Inside a stepper motor's rear cap, four thin winding ends must be joined to four outgoing leads, at 1 A each. Design the board that does it. Datum: the motor's axis and the rear face of the coil former; x is across, y is up.

- Former: two pegs, 1.2 mm across and 1.1 high, at x ±10.35, y 4.29.
- Winding ends, 0.3 mm wire, come up at x ±10.6, y 0 and x ±7.5, y 7.5.
- Leads (AWG 26) end at x ±1 and ±5, y 12.7. Seen from the rear, with x to the right, those at x 1 and 5 feed the phase whose winding ends come up at y 0; those at x -1 and -5 feed the phase whose ends come up at y 7.5.
- A round boss, 16.4 mm across, fills the middle.
- Around it, the pocket is an octagon 24.6 mm across flats, one flat on top.
- Above it, the wire outlet leaves a space 13 mm wide, up to y 14.2, and 1.4 mm to either side of the former's face.
- A film lies 1.95 mm behind the former's face.
- 600 a year.

Loose joints would not stay apart in so shallow a pocket, so a flat FR4 board, etched and routed, holds all eight wire ends. At 0.8 mm thick, with 0.035 mm of copper on it, it leaves 1.11 mm behind it for solder before the film, and 0.56 mm in the wire outlet.

It follows the pocket as an octagon 24.2 mm across flats, with a 16.8 mm bore that clears the boss by 0.2 mm. All winding ends lie on or above the axis, so I cut the board off 2 mm below it: a half ring is enough. On top, a tab 12.6 mm wide reaches to y 14, into the outlet, where the leads end.

Two 1.3 mm holes drop over the former's pegs and place the board. The winding ends pass through 0.6 mm holes and the leads' bare strands through 0.8 mm ones, so each wire is held before it is soldered.

Four tracks, 0.5 mm wide in 35 µm copper for 1 A, join the wires. Joined simply from left to right, each pair of leads would get one end of either phase, and the motor would not run. Joined rightly by the shortest way, two tracks cross. A detour along the bore and round the winding end at x -10.6 would keep all four on one face, but with gaps of only 0.2 mm where two tracks pass a pad. So the board is etched on both faces, with plated holes for the wires. Three tracks lie on the rear face, at least 0.7 mm from each other's copper. The fourth, from the winding end at x 7.5, crosses two of them on the front face. A ninth plated hole, at y 10.6, brings it to the rear before it reaches the former's rim, where its copper would lift the board.

CAD program (CadQuery, mm):

```python
"""Connector board."""

from math import cos, radians, sin
import cadquery as cq

MOTOR_W = 28
POCKET_R = 2
POLES = 8
FORMER_AF = 24.2
PEG_HOLE = 1.3
PEG_R = 11.2
PEG_ANGLE = 67.5
WAYS = 6
WAY_PITCH = 2
USED_WAYS = (1, 3, 4, 6)
BOARD_T, BOARD_BORE, BOARD_END = 0.8, 16.8, -2
TAB_W, TAB_END, PAD_Y, PAD_HOLE = 12.6, 14, 12.7, 0.8
LEAD_R, LEAD_HOLE, LEAD_ANGLES = 10.6, 0.6, (-90, -45, 45, 90)  # where the coil ends come up
WAY_X = [((WAYS - 1) / 2 - way) * WAY_PITCH for way in range(WAYS)]
TRACK_W, COPPER_T, PAD_RING = 0.5, 0.035, 0.2
VIA = (-1, 10.6)  # plated hole that brings the front face's track to the rear


def from_top(radius, angle):
    """A place on a circle, by its angle from straight up."""
    return radius * sin(radians(angle)), radius * cos(radians(angle))


def octagon(across, height, corner):
    return (
        cq.Workplane("XY")
        .polygon(POLES, across / cos(radians(180 / POLES)))
        .extrude(height)
        .edges("|Z")
        .fillet(corner)
        .rotate((0, 0, 0), (0, 0, 1), 180 / POLES)
    )


def board_blank(bore, tab_end):
    """The former's outline, with a tab toward the wire holder."""
    tab = cq.Workplane("XY").box(TAB_W, tab_end, BOARD_T, centered=(True, False, False))
    opening = cq.Workplane("XY").circle(bore / 2).extrude(BOARD_T)
    return octagon(FORMER_AF, BOARD_T, POCKET_R).union(tab).cut(opening)


# Places of leads and winding ends, and the tracks that join them phase by phase
PAD_XY = [(WAY_X[way - 1], PAD_Y) for way in USED_WAYS]
END_XY = [from_top(LEAD_R, angle) for angle in LEAD_ANGLES]
REAR_TRACKS = [
    [END_XY[0], (-9.1, 1.5), (-9.1, 3.77), (-3.77, 9.1), (1, 9.1), PAD_XY[1]],
    [END_XY[3], (9.1, 1.5), (9.1, 3.77), (5, 7.87), PAD_XY[0]],
    [END_XY[1], (-5, 10), PAD_XY[3]],
    [VIA, PAD_XY[2]],
]
FRONT_TRACKS = [[END_XY[2], (4.39, 10.6), VIA]]  # crosses two of the others, clear of the former's rim


def copper(z, tracks):
    """Copper: tracks, their rounded bends, and a pad at each plated hole."""
    layer = (
        cq.Workplane("XY", origin=(0, 0, z))
        .pushPoints([bend for track in tracks for bend in track[1:-1]])
        .circle(0.6 * TRACK_W)
        .pushPoints(PAD_XY)
        .circle(PAD_HOLE / 2 + PAD_RING)
        .pushPoints([*END_XY, VIA])
        .circle(LEAD_HOLE / 2 + PAD_RING)
        .extrude(COPPER_T)
    )
    for track in tracks:
        for start, end in zip(track, track[1:]):
            run = cq.Vector(*end) - cq.Vector(*start)
            plane = cq.Plane(origin=(*start, z), xDir=run, normal=(0, 0, 1))
            layer = layer.union(
                cq.Workplane(plane).box(run.Length, TRACK_W, COPPER_T, centered=(False, True, False))
            )
    return layer


board = board_blank(BOARD_BORE, TAB_END).cut(
    cq.Workplane("XY")
    .center(0, BOARD_END - MOTOR_W / 2)
    .rect(MOTOR_W, MOTOR_W)
    .extrude(BOARD_T)
)
board = board.union(copper(BOARD_T, REAR_TRACKS)).union(copper(-COPPER_T, FRONT_TRACKS))

holes = (
    cq.Workplane("XY", origin=(0, 0, -BOARD_T))
    .pushPoints(PAD_XY)
    .circle(PAD_HOLE / 2)
    .pushPoints([*END_XY, VIA])
    .circle(LEAD_HOLE / 2)
    .pushPoints([from_top(PEG_R, PEG_ANGLE), from_top(PEG_R, -PEG_ANGLE)])
    .circle(PEG_HOLE / 2)
    .extrude(3 * BOARD_T)
)

result = board.cut(holes)
```
